A free-standing scanner stand needs a foot that holds its column upright in the base plate, one a year, for dry indoor use. Measured from the centre of the plate's top face, the steel plate is 165 mm square and 14 mm thick with a 30 mm through hole, and must stay flat underneath; the column is ground to 17.95 mm, its lower end stands at height 0, and it must come out for service. The column brings 3.2 N m of bending and up to 4.5 N m of twist, and a sliding collar has to come down to 40 mm above the plate.

The joint to the plate is permanent, so I turn the boss from S235 bar, which welds well to it. A 29.9 mm spigot, 9 mm long, centres it in the hole. The plate is 14 mm thick, so 5 mm of hole stays free for a weld from below that doesn't stand proud.

The 18 mm bore is 35 mm deep and ends on a shoulder level with the plate's top, where the column stands. Below it a 14 mm hole stays open, so the close-fitting column doesn't trap air. The body is 56 mm across and 24 mm high, with a 36 mm step above it that lengthens the bore and ends under the 40 mm limit.

An M6 cross hole 14 mm up takes the locking screw. The wall is 19 mm there, so a 16 mm screw sinks in fully. With 4 N m on the key it presses with about 3,300 N and holds 2 × 0.1 × 3,300 × 0.009 = 6 N m, above the 4.5 asked.

The model, in build123d:

```python
"""Boss."""

from build123d import *

UP = (Align.CENTER, Align.CENTER, Align.MIN)
LEAD_IN = 0.5  # chamfer on bores, spigots and shaft ends
SLIP = 0.05  # play of a sliding fit, taken off the shaft
BOSS_D, BOSS_H, BOSS_EDGE = 56, 24, 1
STEP_D, STEP_H = 36, 11
SPIGOT_D, SPIGOT_H, BOSS_VENT = 30, 9, 14  # welded from below, inside the plate's hole
BOSS_SCREW = 6
BOSS_SCREW_Z = 14
COLUMN_D = 18


def turned(outline):
    """A half section of (radius, z) points, to be revolved about Z."""
    with BuildSketch(Plane.XZ) as section:
        Polygon(*outline, align=None)
    return section.sketch


BOSS_OUTLINE = [
    (BOSS_VENT / 2 + LEAD_IN, -SPIGOT_H), ((SPIGOT_D - 2 * SLIP) / 2 - LEAD_IN, -SPIGOT_H), ((SPIGOT_D - 2 * SLIP) / 2, LEAD_IN - SPIGOT_H), ((SPIGOT_D - 2 * SLIP) / 2, 0),
    (BOSS_D / 2, 0), (BOSS_D / 2, BOSS_H - BOSS_EDGE), (BOSS_D / 2 - BOSS_EDGE, BOSS_H), (STEP_D / 2, BOSS_H),
    (STEP_D / 2, BOSS_H + STEP_H - LEAD_IN), (STEP_D / 2 - LEAD_IN, BOSS_H + STEP_H), (COLUMN_D / 2 + LEAD_IN, BOSS_H + STEP_H),
    (COLUMN_D / 2, BOSS_H + STEP_H - LEAD_IN), (COLUMN_D / 2, 0), (BOSS_VENT / 2, 0), (BOSS_VENT / 2, LEAD_IN - SPIGOT_H)]

with BuildPart() as boss:
    revolve(turned(BOSS_OUTLINE), Axis.Z)
    with Locations(Location((0, 0, BOSS_SCREW_Z), (-90, 0, 0))):
        Cylinder(BOSS_SCREW / 2, BOSS_D, align=UP, mode=Mode.SUBTRACT)

result = boss.part
```
